Two of these, side by side, join the lever of a hand toggle to the plunger that it pushes down.

- Pin centres: 45 mm apart. The datum is the plunger's pin.
- Each pin is a rivet with 5 mm ends and a 7 mm shoulder, which keeps the two parts' inner faces 6.5 mm apart.
- With the lever up, a fixed fork stands between them, 13 to 32 mm from the datum. It is 15 mm wide, and its own pin measures 16.6 mm over the ends. Nothing may touch.
- When closed, the rear edge, 7.5 mm from the line of pins, comes to rest against a stop.
- Load: 2,500 N of thrust shared by the pair, for 20,000 closings.
- Indoors, lightly greased, visible.
- 40,000 a year.

Straight plates 6.5 mm apart would hit the 15 mm fork. Each link is therefore bowed outward by 6 mm in its middle, which opens 18.5 mm between the pair and clears the fork's pin by 0.95 mm a side. The ends stay flat for the rivets.

The bow costs strength. Each link carries 1,250 N, 6 mm off the line of its pins: 1,250 x 6 / (15 x 3² / 6) = 333 MPa of bending, plus 28 MPa of thrust. Mild steel would yield. The link is 3 mm C45, blanked and bent soft in a progressive die, then hardened and tempered, and zinc plated.

It is 15 mm wide with round ends, so its rear edge lies 7.5 mm from the pins, as the stop needs. The bends have inside radii of 1.5 thicknesses, to avoid cracks. The 5.1 mm holes are drilled after bending, to keep the 45 mm true.

CAD program (CadQuery, mm):

```python
"""Link. Bowed to pass the fixed fork, and hardened and tempered so that the bow bears the pressing force.

The origin lies midway between the pins, on the inner face of the flat ends, and the bow rises outward along +z.
The datum, the plunger's pin, is 22.5 mm from the origin along x; the link is symmetric, so either end will do.
"""

from math import radians, tan
import cadquery as cq

LINK = 45
EYE = 7.5
LINK_T = 3
LINK_BOW = 6
LINK_FLAT = 6.7
LINK_ANGLE = 46
LINK_BEND = 1.5
RIVET_D = 5


def both_sides(half):
    """A symmetric outline from its right half."""
    return [*half, *((-p[0], *p[1:]) for p in reversed(half))]


def link_side(z, shift):
    """One side of the bowed sheet, with sharp bends."""
    rise = LINK_FLAT + LINK_BOW / tan(radians(LINK_ANGLE))
    return both_sides([
        (LINK / 2 + EYE + 1, z),
        (LINK / 2 - LINK_FLAT + shift, z),
        (LINK / 2 - rise + shift, z + LINK_BOW),
    ])


miter = LINK_T / 2 * tan(radians(LINK_ANGLE / 2))

outline = (
    cq.Workplane("XY")
    .slot2D(LINK + 2 * EYE, 2 * EYE)
    .rarray(LINK, 1, 2, 1)
    .circle((RIVET_D + 0.1) / 2)
    .extrude(LINK_BOW + LINK_T + 1, both=True)
)

link = (
    cq.Workplane("XZ")
    .polyline(link_side(LINK_T, miter) + link_side(0, -miter)[::-1])
    .close()
    .extrude(EYE + 1, both=True)
    .intersect(outline)
)

# the outside of the bends, then the inside; the inside radius is in thicknesses
link = link.edges("|Y").edges(">Z or <Z").fillet((LINK_BEND + 1) * LINK_T)
link = (
    link.edges("|Y")
    .filter(lambda e: LINK_T - 0.1 < e.Center().z < LINK_BOW + 0.1)
    .fillet(LINK_BEND * LINK_T)
)

result = link
```
